The navigation lidar is the highest thing on a driverless truck, and strip curtains and door frames brush against it. Give it a guard that hides as little of its view as possible.

It stands on a steel cap plate, 6 mm thick and 184 wide, whose holes will be cut to suit. Heights count from the cap's underside, widths from the lidar's axis. The lidar's mounting plate reaches ±75 between 18 and 26 high. Its scanning head is 74 mm across and ends at 158. Nothing may stand higher than 200.

Expect brushes of up to 50 N at the top, from any side. Dusty halls; 200 a year.

Every upright in front of the lidar is a blind strip, so there are only two, and they are thin. A 6 mm rod 80 mm from the axis hides about 4.3°. A sheet guard or a cage with four legs would hide more.

One rod is bent into an arch with its legs at ±80, which leaves 2 mm beside the mounting plate. The top's centreline is at 165, so its underside passes 4 mm over the head. The bends have a 30 mm radius, five times the rod, so a curtain slides off and the steel bends without cracking.

The arch alone would guard the head only from above and from the two sides. It stands across the truck, and the head reaches 37 mm ahead of the axis but the rod only 3, so a curtain met in driving would touch the head first. A flat ring of 6 mm rod, 96 mm across its centreline, is therefore welded on top of the arch. The ring reaches 14 mm past the head all round, stays under 200 and adds no upright. At 100 mm across it would be welded just where the bends begin; at 96 it sits on straight rod.

A 50 N push across the middle of the arch puts 25 N on each leg, 159 mm above the cap: 4 N m, or 187 MPa in a 6 mm rod. Mild steel S235 would hold that.

It would not hold the same push at one bend: the nearer leg takes most of it, about 5.8 N m at its foot, or 275 MPa against the steel's 235. Arch and ring are therefore of S355, which holds 355 MPa and bends and welds as well. A thicker rod would hold too, but hide more. A push on the ring's side acts 165 mm above the cap but nearer the middle, and gives the nearer leg about 5.3 N m, or 250 MPa. A blow of more than about 64 N at a bend still bends the arch for good. The ends stand in the cap's holes and are welded, then powder coated.

The part in CadQuery (millimetres):

```python
"""Lidar hoop."""

import cadquery as cq

HOOP_X, HOOP_H, HOOP_D, HOOP_R = 80, 165, 6, 30
RING_D, RING_SINK = 96, 0.5  # across the ring's centreline; the overlap that stands for its welds

# rod of S355, for a brush at one bend
way = (
    cq.Workplane("XZ")
    .moveTo(-HOOP_X, 0)
    .lineTo(-HOOP_X, HOOP_H - HOOP_R)
    .tangentArcPoint((-HOOP_X + HOOP_R, HOOP_H), relative=False)
    .lineTo(HOOP_X - HOOP_R, HOOP_H)
    .tangentArcPoint((HOOP_X, HOOP_H - HOOP_R), relative=False)
    .lineTo(HOOP_X, 0)
)
hoop = cq.Workplane("XY").center(-HOOP_X, 0).circle(HOOP_D / 2).sweep(way)

# the ring stands out over the head's front and back
ring = (
    cq.Workplane("YZ")  # its own joint lies clear of the arch
    .moveTo(RING_D / 2, HOOP_H + HOOP_D - RING_SINK)
    .circle(HOOP_D / 2)
    .revolve(360, (0, 0, 0), (0, 1, 0))
)

result = hoop.union(ring)
```
